A robot's column has to turn ±185° on its base, and this part passes the blow from one to the other at each end of that travel. It rides on the column, on a round seat 456 mm across and 24.8 mm high, kept on by washers, and may swing 18° to either side. There it meets polyurethane pads at 266 and 307 mm from the axis, whose faces stand 35 mm off the radial line. The base has a lug 70 mm wide that begins 338 mm out and overlaps the part's lower 18 mm; the drum's wall is at 375. Away from the pads, fixed bosses begin at 252. The drive's peak torque is 9 kN m. It must turn freely when splashed with grit and water. Yearly need: 60.

With a fixed stop, lug and arm would take about 24° out of one turn and leave ±168°. The 18° of swing brings that to ±186°, just past the range.

The ring is 490 mm outside and 456.6 inside, so it turns on its seat with 0.3 mm all round and stays clear of the bosses. Its arm is 70 wide to match the pads, and reaches 369 mm out. That gives 31 mm of overlap with the lug and still clears the drum.

It meets the lug's inner corner at 338 mm, where 9 kN m is a force of 27 kN. About the pads' middle, 51 mm further in, it bends the arm with 27 kN × 51 mm / (24.2 × 70² / 6) = 70 MPa, which is modest.

The ring beside the arm decides the steel. The pads are nearer the axis than the lug, so they push back with 27 kN × 338 / 287 = 31.8 kN, and the seat must take the other 4.8 kN. That reaches it through the ring's wall, 16.7 mm wide, and bends it at the arm's root with 4.8 kN × 237 mm = 1.14 kN m. Shared evenly by the two sides, this is 0.57 kN m / (24.2 × 16.7² / 6) = about 500 MPa. S355 this thick yields at 345 and would need a wall more than 20 mm wide, for which the pads leave no room, so the plate is S690QL, which yields at 690: 1.4 times what the blow asks.

The outline is laser cut from 25 mm plate. In plate this thick the cut can stray by more than the bore's play, so the bore is cut 3 mm small all round and then milled to 456.6. Rolled plate varies by more than the 0.6 mm of end play, so both faces are ground, to 24.2. Paint protects it, except in the bore and on the faces' inner rims, which rub on the seat and the washers: there it would take up the play and wear off, so they are masked and greased.

The part in OpenSCAD (millimetres):

```openscad
// Stop ring.

$fn = 360;

STOP_WIDE = 70;
BASE_STOP_R = 338;
STOP_RING_SEAT = 456;
STOP_RING_THICK = 24.2;  // S690QL plate: a blow bends the wall beside the arm with about 500 MPa
CORNER_R = 3;

eps = 0.01;

module arm() {
    offset(r = CORNER_R) offset(delta = -CORNER_R)
        translate([0, -STOP_WIDE / 2])
            square([BASE_STOP_R + 31, STOP_WIDE]);
}

module outline() {
    offset(r = -CORNER_R) offset(delta = CORNER_R)
        union() {
            circle(r = STOP_RING_SEAT / 2 + 17);
            arm();
        }
}

difference() {
    linear_extrude(height = STOP_RING_THICK)
        outline();
    translate([0, 0, -eps])
        cylinder(r = STOP_RING_SEAT / 2 + 0.3, h = STOP_RING_THICK + 2 * eps);
}
```
